This open tray holds two AA cells (IEC R6, up to 14.5 x 50.5 mm) side by side on a toy car, and carries the switch. Datum: the middle of its underside.

Four eyelets with 2.5 mm tubes pass through the end walls, at ±7.6 mm and 8.4 mm up. Each cell has a 6.4 mm spring at one end; the front left one sits on a 0.3 mm switch contact. On the right front eyelet a blade, 0.5 x 5.8 mm, swings 155 degrees along the front wall. A spring washer, pressed to 0.4 mm, lies between it and the eyelet's flange. Shut, it points left, 8.6 degrees above level. Stop it at both ends against 10 N at its tip, 32 mm out. Two 1.3 mm leads, held by 0.5 mm ring tags on the rear eyelets, leave downward behind the cells.

A 34 x 20 mm tape pad holds it down, between walls 41.5 mm apart. Cells are changed by hand, and a child must see which way round. 50,000 a year.

Clips that bend each time a cell is changed, and seats for every contact, call for one moulding. ABS is springy enough and cheap.

The tray is 58 x 32 x 14 mm, with 1.1 mm side walls and 1.5 mm end walls. Four clips curl over the cells and leave a 12.6 mm throat beside the dividers, so the thickest cell bends them 1.9 mm. Windows in the floor let the mould form their undersides without slides. Only the outsides of the end walls, with their eyelet holes, need slides.

The front divider stands 1.2 mm off the wall, and the blade swings in that gap. The open stop backs it 7.6 mm out, so 10 N at the tip becomes 10 x 32 / 7.6 = 42 N on its edge. That is the place to test.

Each lead has a 1.6 mm hole in the floor. A sunk panel in each bay has the outline of a cell, to show its direction. Blank and only 0.1 mm deep, black on black, it would be easy for a child to miss, and a toy's cell bays must show both polarity and voltage. So it is sunk 0.3 mm, which leaves 0.8 mm of floor, and +, − and 1.5 V stand in it, 2.5 mm high and level with the floor, with the + at the pip. It is 15 mm long, which keeps the − 1.1 mm clear of the figures.

The model, in build123d:

```python
"""Holder tray. The front wall is at -x."""

import math
from build123d import *

LEAD_IN = 0.5
DRAFT = 0.6
SLOPE = math.tan(math.radians(DRAFT))
TRAY_L, TRAY_W, TRAY_H, TRAY_WALL, END_WALL = 58, 32, 14, 1.1, 1.5
BAY_D = 14.6
CELL_Y, CELL_Z = (TRAY_W - BAY_D) / 2 - TRAY_WALL, TRAY_WALL + BAY_D / 2
SIDE_H, END_R, END_EDGE, END_BOX = 7, 4, 0.5, 9.5
BELLY_R = 1.6
CLIP_FROM, CLIP_TO, CLIP_R, CLIP_ANGLE, CLIP_TAPER, CLIP_CORNER = 6.3, 19.2, 5.2, 50, 0.3, 2
CLIP_WINDOW_Y, SADDLE_W, SADDLE_H = 12.2, 2, 1.2  # a window in the floor under each clip, edged by a low saddle that the cell clears
DIVIDER_T, DIVIDER_L, DIVIDER_H, DIVIDER_R = 0.95, 5.5, 10.7, 2
CELL_MARK, PIP_MARK, MARK_DEPTH = (15, 4.2), (2, 1.8), 0.3  # a sunk panel in each bay shows which way its cell goes
SIGN_X, SIGN_H, STROKE = 5.75, 2.5, 0.5  # plus and minus stand in the panel, level with the floor
VOLTAGE = [  # and between them 1.5 V, as outlines that need no font
    [(-2.9, -1.25), (-2.4, -1.25), (-2.4, 1.25), (-2.8, 1.25), (-3.4, 0.75), (-3.4, 0.2), (-2.9, 0.6)],
    [(-2, -1.25), (-1.5, -1.25), (-1.5, -0.75), (-2, -0.75)],
    [(0.5, 1.25), (-1.1, 1.25), (-1.1, -0.25), (0, -0.25), (0, -0.75), (-1.1, -0.75),
     (-1.1, -1.25), (0.5, -1.25), (0.5, 0.25), (-0.6, 0.25), (-0.6, 0.75), (0.5, 0.75)],
    [(1.1, 1.25), (2, -1.25), (2.5, -1.25), (3.4, 1.25), (2.85, 1.25), (2.25, -0.5), (1.65, 1.25)]]
FLOOR_HOLES, FLOOR_HOLE_D, FLOOR_HOLE_PITCH = 5, 2.4, 7.8
LEAD_HOLE = 1.6  # in the floor, below each rear eyelet
FRONT_SLOT = (0.8, 7.8)
RECESS_D, RECESS_DEPTH = 6.4, 0.5
SEAT_W, SEAT_H = 4.2, 0.1  # seats for the contacts on the end walls
SEAT_X = TRAY_L / 2 - END_WALL - SEAT_H
LEAD_X = SEAT_X - 1.3
BLADE_T = 0.5
BLADE_W = 5.8
BLADE_ANGLE = 8.6
BLADE_GAP = 1.2  # between the front wall and its divider
CONTACT_T = 0.3
CONTACT_EYE = 6.4  # eye and seat carry the spring's whole first turn, so that a cell can't press it into the blade's way
PINCH = 0.25  # the free tongue stands so far into the blade, which it presses against the wall
WASHER_H = 0.4
GAP_Z = 6  # the floor of that gap, clear of the blade
BLADE_SWING = 155
STOP_T, SHUT_STOP_L, OPEN_STOP_L = 0.6, 1.45, 4.4  # ribs in the front corners, on which the blade stops
EYELET_HOLE = 2.6
RING_T = BLADE_T
PLUS_SEAT = BLADE_T + WASHER_H  # from the seats' plane to a plus eyelet's flange
SPRING_SEAT = BLADE_T - PINCH + CONTACT_T  # and to a spring's eye
SEATS = [(-1, 1, 0, SEAT_W), (-1, -1, SPRING_SEAT - CONTACT_T, CONTACT_EYE),
         (1, -1, PLUS_SEAT - RING_T, SEAT_W), (1, 1, SPRING_SEAT - RING_T, SEAT_W)]  # wall, side, rise, width
BASE = (Align.CENTER, Align.CENTER, Align.MIN)
STANDING = (Align.CENTER, Align.MIN)
SIDES = (-1, 1)
CLIPS_AT = [Rot(0, 0, turn) * Pos(way * (CLIP_FROM + CLIP_TO) / 2, 0) for turn in (0, 180) for way in SIDES]


def polar(radius, degrees):
    return radius * math.cos(math.radians(degrees)), radius * math.sin(math.radians(degrees))


def outline(corners):
    """A face through corners (x, y) or (x, y, radius)."""
    points = [corner[:2] for corner in corners]
    if sum(a[0] * b[1] - b[0] * a[1] for a, b in zip(points, points[1:] + points[:1])) < 0:
        points.reverse()
    with BuildSketch() as face:
        Polygon(*points, align=None)
        for x, y, *radius in corners:
            if any(radius):
                fillet(face.vertices().sort_by_distance((x, y, 0))[0], radius[0])
    return face.sketch


def drafted(length, width, bottom, top, way):
    """Two rectangles to loft between: the given size at the height of the cells' axis, growing upward (1) or downward (-1) by the draft."""
    grown = [2 * way * (z - CELL_Z) * SLOPE for z in (bottom, top)]
    return [Face.make_rect(length + g, width + g, Plane.XY.offset(z)) for z, g in zip((bottom, top), grown)]


def trough(inset, radius):
    """Across the tray, up to the top of its side walls."""
    half, lean = TRAY_W / 2 - inset, (SIDE_H - inset) * SLOPE
    return Plane.YZ * outline([(lean - half, inset, radius), (half - lean, inset, radius), (half, SIDE_H), (-half, SIDE_H)])


def clip_long(section, corner=0):
    """A section across the tray, as long as a clip and centred on x = 0, with its top corners rounded to that radius."""
    foot, top = (CLIP_TO - CLIP_FROM) / 2 + CLIP_TAPER, CELL_Z + polar(CLIP_R + TRAY_WALL, CLIP_ANGLE)[1] + 0.1
    head = foot - 2 * CLIP_TAPER
    with BuildPart() as length:
        extrude(Plane.YZ * section, foot, both=True)
        extrude(Plane.XZ * outline([(-foot, 0), (foot, 0), (head, top, corner), (-head, top, corner)]), TRAY_W, both=True, mode=Mode.INTERSECT)
    return length.part


def clip():
    """A clip on the right wall, and the saddle below it. The thinnest cell bends it 0.9 aside on its way in or out, the thickest 1.9."""
    with BuildSketch() as leaf:
        with Locations((CELL_Y + BAY_D / 2 - CLIP_R, CELL_Z)):
            Circle(CLIP_R + TRAY_WALL)
            Circle(CLIP_R, mode=Mode.SUBTRACT)
            Polygon((0, 0), (2 * CLIP_R, 0), polar(2 * CLIP_R, CLIP_ANGLE), align=None, mode=Mode.INTERSECT)
        with Locations(((TRAY_W - TRAY_WALL) / 2, SIDE_H)):
            Rectangle(TRAY_WALL, CELL_Z - SIDE_H, align=STANDING)
    edge, top = CLIP_WINDOW_Y, TRAY_WALL + SADDLE_H
    saddle = outline([(edge - SADDLE_W, TRAY_WALL), (edge + LEAD_IN, TRAY_WALL), (edge + LEAD_IN, top), (edge - LEAD_IN / 2, top)])
    return [clip_long(leaf.sketch, CLIP_CORNER), clip_long(saddle)]


def clip_window():
    """The room from the tray's underside up to a clip."""
    wall = CELL_Y + BAY_D / 2
    middle, tip = [(wall - CLIP_R + y, CELL_Z + z) for y, z in (polar(CLIP_R, CLIP_ANGLE / 2), polar(CLIP_R, CLIP_ANGLE))]
    with BuildSketch() as room:
        with BuildLine():
            Polyline(tip, (CLIP_WINDOW_Y, 0), (wall + SIDE_H * SLOPE, 0), (wall, SIDE_H), (wall, CELL_Z))
            ThreePointArc((wall, CELL_Z), middle, tip)
        make_face()
    return clip_long(room.sketch)


def seat(way, side, rise):
    """The face of a seat on the front (-1) or rear (1) wall, with the wall's draft: z points into the bay, x up."""
    return Plane((way * SEAT_X, side * CELL_Y, CELL_Z), x_dir=(way * SLOPE, 0, 1), z_dir=(-way, 0, SLOPE)).offset(rise)


def blade_stop(way, length, angle):
    """A rib in the left (1) or right (-1) front corner, seen from the pivot's seat. At that angle the blade's edge lies on its whole top."""
    far = TRAY_W / 2 + way * CELL_Y - LEAD_IN / 2
    near, foot, lean = far - length, LEAD_IN - CELL_Z, CELL_Z * SLOPE
    low, high = [y * math.tan(math.radians(angle)) - BLADE_W / 2 / math.cos(math.radians(angle)) for y in (near, far)]
    return outline([(foot, way * (near - lean)), (low, way * near), (high, way * far), (foot, way * (far + lean))])


half, inside = TRAY_L / 2, TRAY_L / 2 - END_WALL
foot, head = TRAY_W / 2 - SIDE_H * SLOPE, TRAY_W / 2 - (TRAY_H - SIDE_H) * SLOPE
with BuildPart() as tray:
    with BuildSketch(Plane.YZ):
        add(outline([(-foot, 0), (foot, 0), (TRAY_W / 2, SIDE_H), (head, TRAY_H, END_R), (-head, TRAY_H, END_R), (-TRAY_W / 2, SIDE_H)]))
    extrude(amount=half, both=True)
    ends = tray.faces().sort_by(Axis.X)
    fillet([edge for face in (ends[0], ends[-1]) for edge in face.edges() if edge.center().Z > 0], END_EDGE)
    with BuildPart(mode=Mode.SUBTRACT):  # the bays
        extrude(trough(TRAY_WALL, BELLY_R - TRAY_WALL), half, both=True)
        with Locations((0, 0, SIDE_H)):
            Box(TRAY_L, 2 * TRAY_W, TRAY_H, align=BASE)
        loft(drafted(2 * inside, 2 * TRAY_W, 0, TRAY_H, 1), mode=Mode.INTERSECT)
    with BuildPart(mode=Mode.SUBTRACT):  # the belly is rounded between the square ends
        loft(drafted(2 * (half - END_BOX), 2 * TRAY_W, 0, BELLY_R, -1))
        extrude(trough(0, BELLY_R), half, both=True, mode=Mode.SUBTRACT)
    with Locations(*CLIPS_AT):
        add(clip())
        add(clip_window(), mode=Mode.SUBTRACT)
    for way in SIDES:  # dividers; the front one leaves a gap for the blade
        with BuildPart() as divider:
            loft([Pos(way * (inside - (DIVIDER_L - LEAD_IN) / 2), 0) * face for face in drafted(DIVIDER_L + LEAD_IN, DIVIDER_T, TRAY_WALL, DIVIDER_H, -1)])
            fillet(divider.edges().sort_by_distance((0, 0, 2 * TRAY_H)).filter_by(Axis.Y)[0], DIVIDER_R)
            if way < 0:
                loft([Pos(-inside, 0) * face for face in drafted(2 * BLADE_GAP, TRAY_W, GAP_Z, TRAY_H, 1)], mode=Mode.SUBTRACT)
    for way, side, rise, width in SEATS:  # the blade's seat lies lowest
        with BuildSketch(seat(way, side, rise)):
            Circle(width / 2)
            Polygon((0, -width / 2), (0, width / 2), (LEAD_IN - CELL_Z, width / 2 + CLIP_TAPER), (LEAD_IN - CELL_Z, -width / 2 - CLIP_TAPER), align=None)
        extrude(amount=-rise - LEAD_IN)
    with BuildSketch(seat(-1, 1, STOP_T)):
        add(blade_stop(1, SHUT_STOP_L, BLADE_ANGLE))
        add(blade_stop(-1, OPEN_STOP_L, 180 - BLADE_ANGLE - BLADE_SWING))
    extrude(amount=-STOP_T - LEAD_IN)
    for way in SIDES:
        with BuildSketch(Plane.YZ.offset(way * half)):
            with Locations(*[(side * CELL_Y, CELL_Z) for side in SIDES]):
                Circle(RECESS_D / 2)
        extrude(amount=-way * RECESS_DEPTH, mode=Mode.SUBTRACT)
        with BuildSketch(Plane.YZ.offset(way * half)):
            with Locations(*[(side * CELL_Y, CELL_Z) for side in SIDES]):
                Circle(EYELET_HOLE / 2)
        extrude(amount=-way * 2 * END_WALL, mode=Mode.SUBTRACT)
    with BuildSketch(Plane.YZ.offset(-half)):
        with Locations((0, CELL_Z - 0.4)):
            Rectangle(*FRONT_SLOT)
    extrude(amount=END_WALL - LEAD_IN, mode=Mode.SUBTRACT)
    with BuildSketch():
        with GridLocations(FLOOR_HOLE_PITCH, 0, FLOOR_HOLES, 1):
            Circle(FLOOR_HOLE_D / 2)
        with Locations(*[(LEAD_X, side * CELL_Y) for side in SIDES]):
            Circle(LEAD_HOLE / 2)
    extrude(amount=TRAY_WALL, mode=Mode.SUBTRACT)
    with BuildSketch(Plane.XY.offset(TRAY_WALL)):
        for side in SIDES:
            with Locations((0, side * CELL_Y)):
                Rectangle(*CELL_MARK)
            with Locations((-side * (CELL_MARK[0] + PIP_MARK[0]) / 2, side * CELL_Y)):
                Rectangle(*PIP_MARK)
            with Locations(*[(way * SIGN_X, side * CELL_Y) for way in SIDES]):
                Rectangle(SIGN_H, STROKE, mode=Mode.SUBTRACT)
            with Locations((-side * SIGN_X, side * CELL_Y)):  # the plus is at the pip
                Rectangle(STROKE, SIGN_H, mode=Mode.SUBTRACT)
            for figure in VOLTAGE:
                add(Pos(0, side * CELL_Y) * outline(figure), mode=Mode.SUBTRACT)
    extrude(amount=-MARK_DEPTH, mode=Mode.SUBTRACT)

result = tray.part
```
